A NEMA 23 motor has to be fixed to the end of a gantry's beam, in line with its ball screw. The screw has its own thrust bearings further in, so this plate sees only the motor: 0.7 kg, 1.2 N m, and the knocks of hire use.

From the beam's back face (y = 0) and centre line (x = 0): motor axis at y 43; M5 threads in the beam at x ±10 and ±30, y 10; two 3 mm dowels at x ±34, y 3.5, standing out 3 mm. The motor must be free to centre on the screw by 0.2 mm before the plate is tightened.

The motor is 57 mm square, with a 38.1 mm pilot and M4 screws on a 47.14 mm square. Its shaft is 21 mm long and has to reach 11 mm past the plate. The coupling, 20 mm across, starts 3.2 mm inside the plate's thickness. Quantity: 300 a year.

The coupling enters the plate, so the pilot seat becomes a bore of 38.15 mm right through. One cut centres the motor and makes room for the coupling, with 9 mm free all round.

The shaft allows exactly 10 mm of thickness. Sunk M5 heads then still clamp on 4.5 mm, and the M4 threads run through the full plate. With no thrust to carry, this is generous for a 0.7 kg motor and leaves something for knocks.

The plate is 80 mm wide, to span the row of beam screws, and ends level with the motor's top at y 71.5. The motor's lower edge is at y 14.5, just above the 8.5 mm screw heads, so the plate can be loosened with the motor in place.

Dowel holes of 3.4 mm give the play for centring. It is milled from 6061-T6 plate in two set-ups, with pilot bore and dowel holes cut in one, and anodised black.

The part in build123d (millimetres):

```python
"""Wide motor plate."""

from build123d import *

CLEARANCE = {2.5: 2.7, 3: 3.4, 4: 4.5, 5: 5.5}
COUNTERBORE = {2.5: (5, 2.7), 3: (6, 3.2), 4: (7.5, 4.3), 5: (9.5, 5.5)}  # diameter, depth
LEAD_IN = 0.5
DOWEL_D = 3
DOWEL_OUT = 3
DOWEL_ROOM = 1
CENTRING_PLAY = 0.4  # the plate shifts within it until the motor is centred on the ball screw
DOWEL_WAY_D = DOWEL_D + CENTRING_PLAY
WIDE_W = 80
WIDE_AXIS = 43
WIDE_PORTS = [(-30, 10), (-10, 10), (10, 10), (30, 10)]
WIDE_DOWELS = [(-34, 3.5), (34, 3.5)]
MOTOR_W = 57
MOTOR_HOLES = 47.14
WIDE_PLATE_T = 10
WIDE_MOTOR_H = WIDE_AXIS + MOTOR_W / 2
MOTOR_PLATE_R, TAIL_PLATE_R = 3, 0.5
PILOT_SEAT_D = 38.15
ON_BASE = (Align.CENTER, Align.MIN)
DOWNWARD = (Align.CENTER, Align.CENTER, Align.MAX)


def pair(span, middle=0):
    return [middle - span / 2, middle + span / 2]


def grid(width, height, x=0, y=0):
    return [(u, v) for u in pair(width, x) for v in pair(height, y)]


def counterbored_holes(places, size, depth=None):
    with Locations(*places):
        CounterBoreHole(CLEARANCE[size] / 2, COUNTERBORE[size][0] / 2, depth or COUNTERBORE[size][1])


def dowel_holes(places):
    with Locations(*places):
        Hole(DOWEL_WAY_D / 2, DOWEL_OUT + DOWEL_ROOM)


def seat(places, diameter, depth):
    """A bore with a lead-in."""
    with Locations(*places):
        Cylinder(diameter / 2, depth, align=DOWNWARD, mode=Mode.SUBTRACT)
        Cone(diameter / 2, diameter / 2 + LEAD_IN, LEAD_IN, align=DOWNWARD, mode=Mode.SUBTRACT)


def plate_outline(width, height, top_r, foot_r, foot=0):
    with BuildSketch() as outline:
        with Locations((0, foot)):
            Rectangle(width, height - foot, align=ON_BASE)
        fillet(outline.vertices().group_by(Axis.Y)[-1], top_r)
        fillet(outline.vertices().group_by(Axis.Y)[0], foot_r)
    return outline.sketch


with BuildPart() as part:
    extrude(plate_outline(WIDE_W, WIDE_MOTOR_H, MOTOR_PLATE_R, TAIL_PLATE_R), WIDE_PLATE_T)
    seat([(0, WIDE_AXIS, WIDE_PLATE_T)], PILOT_SEAT_D, WIDE_PLATE_T)  # NEMA 23 pilot and holes
    with Locations(*grid(MOTOR_HOLES, MOTOR_HOLES, y=WIDE_AXIS)):
        Hole(4 / 2)
    counterbored_holes([(x, y, WIDE_PLATE_T) for x, y in WIDE_PORTS], 5)
    dowel_holes(WIDE_DOWELS)

result = part.part
```
